This part joins a model servo's two covers and carries its motor, sensor and lower gear supports. Datum: middle of the servo's base, z up; axes lie at y = 0.

- Covers: 40 × 20 mm outline, corners R1.3, joints at z = 4.6 and 24.8. Four 2 mm screws pass on 35.4 × 15.
- Top cover: 17.6 mm wide inside, with two 1 mm keys at x = -0.6.
- Bottom cover: grooves 0.75 mm wide and 0.8 deep in its rim, centred on y = ±9.14 (30.2 long) and x = ±19.14 (10.2 long). The cable's 5.2 mm neck interrupts the one at +x.
- Motor: 17 × 18 mm, x = -8.25, face z = 23, nose 4.5 mm, two M1.6 screws 11 apart. Its pinion, up to z = 27, meshes toward +x.
- Bushes: 4.54 × 1.65 mm, x = -0.6, top z = 25.5; 2.83 × 2.6 mm, x = -9.15, top z = 31.1, inside a turning bell of 7.6 mm bore.
- Gear 1, driven by the motor's pinion: wheel 12.96 mm across, z = 25.6 to 26.6, on the bush at x = -0.6. In assembly it lies there loose until the stem of pinion 3 passes down through it into the bush. Gear 2 turns in the small bush.
- Bearing: bore 6, x = 10, z = 27 to 30, 147 N sideways.
- Potentiometer below it: face z = 19.2, pilot 5 mm, shaft 3 mm, screws 13.4 apart.
- Control board: 17 mm wide, top z = 4.5, to be kept from flexing upward at x = 4 on both long edges.
- Gear axes within 0.02 mm.
- 50,000 a year.

One part has to place every lower gear support, so I mould it in one piece in PA6-GF30, which is stiff enough for the bearing load. A 1.8 mm deck between z = 23 and 24.8 carries everything. The side walls leave 0.2 mm beside the motor at the deck, where they are 1.3 mm thick; draft on both faces thins them to 0.96 mm at the lower joint.

The motor's nose is centred in a 4.52 mm hole. Over it stands a 7 mm tower, 0.3 mm clear of the bell, cut flat 2 mm from its axis so that the pinion shows through toward its wheel. Its 5.2 mm post holds the small bush.

The bearing's inner ring presses onto a 6.02 mm pedestal with a shoulder at z = 27. The potentiometer's shaft passes through it, and its pilot is centred in the same deck, so the two line up.

A lip on the deck fits across the top cover with 0.01 mm a side, and notches take the keys. The long screw ways are cored from both ends and are narrowest, 2.2 mm, halfway.

The part in build123d (millimetres):

```python
"""Middle case."""

import math
from collections import namedtuple
from build123d import *

LENGTH = 40
WIDTH = 20
LOWER_SEAM, UPPER_SEAM = 4.6, 24.8
CORNER_R = 1.3
WALL, RIB, ROOT_R = 1.2, 1, 0.3
DRAFT = 0.5
LEAD_IN = 0.3  # chamfer at seats and spigots
SLIP = 0.05
CLOSE_FIT = 0.01  # play a side of the pilots and keys that place a gear's axis; the moulds are tuned to hold the axes within 0.02
SCREW_GRID = (35.4, 15)
POT_SCREW_L = 5
SCREW_PILOT_D, SCREW_CLEAR_D, SCREW_BOSS_D = 1.7, 2.2, 4
Gear = namedtuple("Gear", "module teeth shift thinning")
MOTOR_PINION, WHEEL_1 = Gear(0.3, 9, 0.4, 0.015), Gear(0.3, 42, -0.4, 0.045)
PINION_1 = Gear(0.3, 11, 0.4, 0.015)
PINION_2, WHEEL_3 = PINION_1, Gear(0.3, 46, -0.4, 0.035)
PINION_3, OUTPUT_WHEEL = Gear(0.4, 12, 0.4, 0.015), Gear(0.4, 41, -0.4, 0.025)


def centres(pinion, wheel):
    return pinion.module * (pinion.teeth + wheel.teeth) / 2


def tip_d(gear):
    return gear.module * (gear.teeth + 2 + 2 * gear.shift)


OUTPUT_X = 10
CENTRE_X = OUTPUT_X - centres(PINION_3, OUTPUT_WHEEL)
SECOND_X = CENTRE_X - centres(PINION_2, WHEEL_3)
MOTOR_X = CENTRE_X - centres(MOTOR_PINION, WHEEL_1)
BORE_CHAMFER = 0.1
BUSH_SEAT_D = 4.5
BUSH_L = 1.65
BUSH_PROUD = 0.1
BUSH_BOSS_D = 6.7
TOWER_SEAT_D = 2.8
TOWER_BUSH_L = 2.6
DECK_BUSH_Z = 25.5  # the face that gear 1 lies on
STUB_PROUD = 0.1
WHEEL_1_T = 1
WHEEL_2_T = 1.5
OUTPUT_WHEEL_T = 4
WHEEL_GAP = 0.3
BELL_ROOF = 1.5
WHEEL_1_Z = DECK_BUSH_Z + STUB_PROUD
WHEEL_2_Z = WHEEL_1_Z + WHEEL_1_T + WHEEL_GAP
PINION_3_Z = WHEEL_2_Z + WHEEL_2_T + WHEEL_GAP
WHEEL_3_Z = PINION_3_Z + OUTPUT_WHEEL_T + WHEEL_GAP
BELL_H = WHEEL_3_Z - WHEEL_GAP - WHEEL_2_Z
PINION_2_Z = WHEEL_2_Z + BELL_H - BELL_ROOF - STUB_PROUD
OUTPUT_Z = 27
BEARING_BORE = 6
RING_T = 0.5
RING_PRESS = 0.02
PAD_DRAFT = 3
DECK_T, CASE_WALL = 1.8, 1.3
LIP_T, LIP_H, LIP_CORNER, KEY_W = 0.8, 1, 5.8, 1
NEST_PEG_D, NEST_ANGLE, NEST_PLAY = 1.4, 55, 0.2
TONGUE_T, TONGUE_H, TONGUE_SPANS = 0.55, 0.7, (30, 10)
TOWER_D, TOWER_Z, TOWER_POST_D, TOWER_FLAT, PINION_ROOM_Z = 7, 28, 5.2, 2, 27.2
PEDESTAL_D, PEDESTAL_TOP, PEDESTAL_BORE = BEARING_BORE + 2 * RING_T, 29.8, 3.3
CRADLE_H, CRADLE_ANGLE = 6, 110
POT_BOSS_H, BOARD_RIB_X, LEDGE_Y, BOARD_PLAY = 3.8, 4, 7.7, 0.15
MOTOR_SINK_D, MOTOR_SINK = 3.5, 0.5
DECK_Z = UPPER_SEAM - DECK_T
CASE_WAIST = (LOWER_SEAM + UPPER_SEAM) / 2
MOTOR_D = 17
MOTOR_L = 18
MOTOR_NOSE_D = 4.5
MOTOR_HOLES = 11
MOTOR_CLEAR_D = 1.8
POT_EARS = 13.4
POT_BUSH_D = 5
POT_Z = DECK_Z - POT_BOSS_H
PAD_T = 0.5
BOARD_TOP = DECK_Z - MOTOR_L - PAD_T
NECK_W = 5.2
UP = (Align.CENTER, Align.CENTER, Align.MIN)
SCREW_SPOTS = [(i * SCREW_GRID[0] / 2, j * SCREW_GRID[1] / 2) for i in (-1, 1) for j in (-1, 1)]
MOTOR_SCREW_SPOTS = [(MOTOR_X, j * MOTOR_HOLES / 2) for j in (-1, 1)]
POT_SCREW_SPOTS = [(OUTPUT_X, j * POT_EARS / 2) for j in (-1, 1)]
KEY_SPOTS = [(CENTRE_X, j * (WIDTH / 2 - WALL)) for j in (-1, 1)]
AXIS, OUTPUT_AXIS, CENTRE_AXIS, SECOND_AXIS, MOTOR_AXIS = ([(x, 0)] for x in (0, OUTPUT_X, CENTRE_X, SECOND_X, MOTOR_X))


def level(z):
    return Plane.XY.offset(z)


def lean(height, angle=DRAFT):
    return height * math.tan(math.radians(angle))


def peg(spots, d, root, end, draft=DRAFT, mode=Mode.ADD):
    """Round bosses, d across at the height root and drafted toward the height end."""
    height = abs(end - root)
    with Locations(*[Location((x, y, root), (0 if end > root else 180, 0, 0)) for x, y in spots]):
        if draft:
            Cone(d / 2, d / 2 - lean(height, draft), height, align=UP, mode=mode)
        else:
            Cylinder(d / 2, height, align=UP, mode=mode)


def socket(spots, d, mouth, floor, draft=0, lead_in=0):
    """Holes, d across at the height mouth, with a chamfer there."""
    peg(spots, d, mouth, floor, draft, Mode.SUBTRACT)
    if lead_in:
        depth = math.copysign(lead_in + 0.1, floor - mouth)
        peg(spots, d + 2 * lead_in, mouth, mouth + depth, 45, Mode.SUBTRACT)


def polar(r, degrees):
    return Vector(r, 0).rotate(Axis.Z, degrees)


def seam_tongues(grow=0):
    """The tongues of the lower seam, between the screw tubes; with grow, the rebates that take them."""
    inset = CASE_WALL - lean(DECK_Z - LOWER_SEAM)
    with BuildSketch(level(LOWER_SEAM)) as plan:
        for inner, span, angle in ((WIDTH / 2 - inset, TONGUE_SPANS[0], 90), (LENGTH / 2 - inset, TONGUE_SPANS[1], 0)):
            with PolarLocations(inner + TONGUE_T / 2, 2, angle):
                Rectangle(TONGUE_T + 2 * grow, span + 2 * grow)
        with Locations((LENGTH / 2, 0)):
            Rectangle(WIDTH / 2, NECK_W - 4 * grow, mode=Mode.SUBTRACT)
    return plan.sketch


def case_room():
    """The motor and board room, round the screw tubes, motor cradle, sensor bosses and board ribs."""
    with BuildPart() as room:
        with BuildSketch(level(DECK_Z)):
            Rectangle(LENGTH - 2 * CASE_WALL, WIDTH - 2 * CASE_WALL)
        extrude(amount=LOWER_SEAM - DECK_Z, taper=-DRAFT)
        peg(SCREW_SPOTS, SCREW_BOSS_D, LOWER_SEAM, DECK_Z, -DRAFT, Mode.SUBTRACT)
        inner = MOTOR_X + MOTOR_D / 2 + 2 * SLIP
        with BuildSketch(Plane.XZ):
            Polygon((inner, DECK_Z), (inner + lean(CRADLE_H, 1), DECK_Z - CRADLE_H), (inner + RIB, DECK_Z - CRADLE_H),
                    (inner + RIB + lean(CRADLE_H, 1), DECK_Z), align=None)
        axis = Axis((MOTOR_X, 0, 0), (0, 0, 1))
        cradle = revolve(axis=axis, revolution_arc=CRADLE_ANGLE, mode=Mode.PRIVATE).rotate(axis, -CRADLE_ANGLE / 2)
        with BuildSketch(level(DECK_Z)):
            Rectangle(LENGTH, MOTOR_D * math.sin(math.radians(CRADLE_ANGLE / 2)))
        add(cradle & extrude(amount=-CRADLE_H, taper=1, mode=Mode.PRIVATE), mode=Mode.SUBTRACT)
        with BuildSketch(level(POT_Z)):
            with Locations(*[(OUTPUT_X, j * WIDTH / 2) for j in (-1, 1)]):
                SlotCenterToCenter(WIDTH - POT_EARS, SCREW_BOSS_D, rotation=90)
        extrude(amount=POT_BOSS_H, taper=-DRAFT, mode=Mode.SUBTRACT)
        with BuildSketch(level(BOARD_TOP + BOARD_PLAY)):
            with Locations(*[(BOARD_RIB_X, j * WIDTH / 2) for j in (-1, 1)]):
                Rectangle(RIB - 0.2, WIDTH - 2 * LEDGE_Y)
        extrude(amount=DECK_Z - BOARD_TOP, taper=-DRAFT, mode=Mode.SUBTRACT)
        fillet(room.edges().group_by(Axis.Z)[-1], ROOT_R)
    return room.part


def deck_lip():
    """The eight-sided lip that centres the top cover across; its two notches take the cover's keys, in line with the centre bush."""
    with BuildSketch() as outer:
        Rectangle(LENGTH - 2 * (WALL + SLIP), WIDTH - 2 * (WALL + CLOSE_FIT))
        chamfer(outer.vertices(), LIP_CORNER)
    with BuildPart() as lip:
        with BuildSketch(level(UPPER_SEAM)):
            add(outer.sketch)
            with Locations(*KEY_SPOTS):
                Rectangle(KEY_W + 2 * CLOSE_FIT, 4 * LIP_T, mode=Mode.SUBTRACT)
        extrude(amount=LIP_H, taper=1)
        chamfer(lip.edges().group_by(Axis.Z)[-1], LEAD_IN)
        with BuildSketch(level(UPPER_SEAM)):
            add(outer.sketch)
            offset(amount=-LIP_T, kind=Kind.INTERSECTION)
        extrude(amount=LIP_H, taper=-1, mode=Mode.SUBTRACT)
    return lip.part


def deck_tower():
    """The tower over the motor pinion: flat toward gear 1, with a post for the bush of gear 2."""
    with BuildPart() as tower:
        peg(SECOND_AXIS, TOWER_D, UPPER_SEAM, TOWER_Z)
        peg(SECOND_AXIS, TOWER_POST_D, TOWER_Z, PINION_2_Z - BUSH_PROUD)
        with BuildSketch(level(UPPER_SEAM)):
            with Locations((SECOND_X + TOWER_FLAT, 0)):
                Rectangle(TOWER_D, TOWER_D, align=(Align.MIN, Align.CENTER))
        extrude(amount=PINION_2_Z - UPPER_SEAM, taper=-DRAFT, mode=Mode.SUBTRACT)
    return tower.part


nest = polar(tip_d(WHEEL_1) / 2 + NEST_PLAY + NEST_PEG_D / 2, NEST_ANGLE)
nest_spots, nest_z = [(CENTRE_X + i * nest.X, j * nest.Y) for i in (-1, 1) for j in (-1, 1)], WHEEL_1_Z + WHEEL_1_T / 2
with BuildPart() as case:
    with BuildSketch(level(UPPER_SEAM)):
        RectangleRounded(LENGTH, WIDTH, CORNER_R)
    extrude(amount=LOWER_SEAM - UPPER_SEAM, taper=DRAFT)
    # Room, seam tongues, lip and pinion tower
    add(case_room(), mode=Mode.SUBTRACT)
    extrude(seam_tongues(), -TONGUE_H, taper=1)
    add(deck_lip())
    add(deck_tower())
    socket(MOTOR_AXIS, MOTOR_NOSE_D + 2 * CLOSE_FIT, DECK_Z, UPPER_SEAM, lead_in=LEAD_IN)
    socket(MOTOR_AXIS, MOTOR_NOSE_D + 2 * CLOSE_FIT, UPPER_SEAM, PINION_ROOM_Z, DRAFT)
    socket(SECOND_AXIS, TOWER_SEAT_D, PINION_2_Z - BUSH_PROUD, PINION_2_Z - TOWER_BUSH_L, lead_in=BORE_CHAMFER)
    socket(MOTOR_SCREW_SPOTS, MOTOR_CLEAR_D, UPPER_SEAM, DECK_Z)
    socket(MOTOR_SCREW_SPOTS, MOTOR_SINK_D, UPPER_SEAM, UPPER_SEAM - MOTOR_SINK)
    # Seat of the centre bush, and four pegs that keep gear 1 over it until the stem of pinion 3 is in
    peg(CENTRE_AXIS, BUSH_BOSS_D, UPPER_SEAM, DECK_BUSH_Z - BUSH_PROUD, PAD_DRAFT)
    socket(CENTRE_AXIS, BUSH_SEAT_D, DECK_BUSH_Z - BUSH_PROUD, DECK_BUSH_Z - BUSH_L, lead_in=BORE_CHAMFER)
    peg(nest_spots, NEST_PEG_D, UPPER_SEAM, nest_z, 0)
    peg(nest_spots, NEST_PEG_D, nest_z, nest_z + LEAD_IN, 45)
    # Pedestal of the lower bearing, with the potentiometer's pilot under it
    peg(OUTPUT_AXIS, PEDESTAL_D, OUTPUT_Z, UPPER_SEAM, -PAD_DRAFT)
    peg(OUTPUT_AXIS, BEARING_BORE + RING_PRESS, OUTPUT_Z, PEDESTAL_TOP - LEAD_IN, 0)
    peg(OUTPUT_AXIS, BEARING_BORE + RING_PRESS, PEDESTAL_TOP - LEAD_IN, PEDESTAL_TOP, 30)
    socket(OUTPUT_AXIS, POT_BUSH_D + 2 * CLOSE_FIT, DECK_Z, UPPER_SEAM, lead_in=LEAD_IN)
    socket(OUTPUT_AXIS, PEDESTAL_BORE, UPPER_SEAM, PEDESTAL_TOP, DRAFT)
    socket(POT_SCREW_SPOTS, SCREW_PILOT_D, POT_Z, POT_Z + POT_SCREW_L - 0.3, lead_in=0.2)
    # Screw ways, cored from both ends
    peg(SCREW_SPOTS, SCREW_CLEAR_D, CASE_WAIST, UPPER_SEAM, -DRAFT, Mode.SUBTRACT)
    peg(SCREW_SPOTS, SCREW_CLEAR_D, CASE_WAIST, LOWER_SEAM, -DRAFT, Mode.SUBTRACT)

result = case.part
```
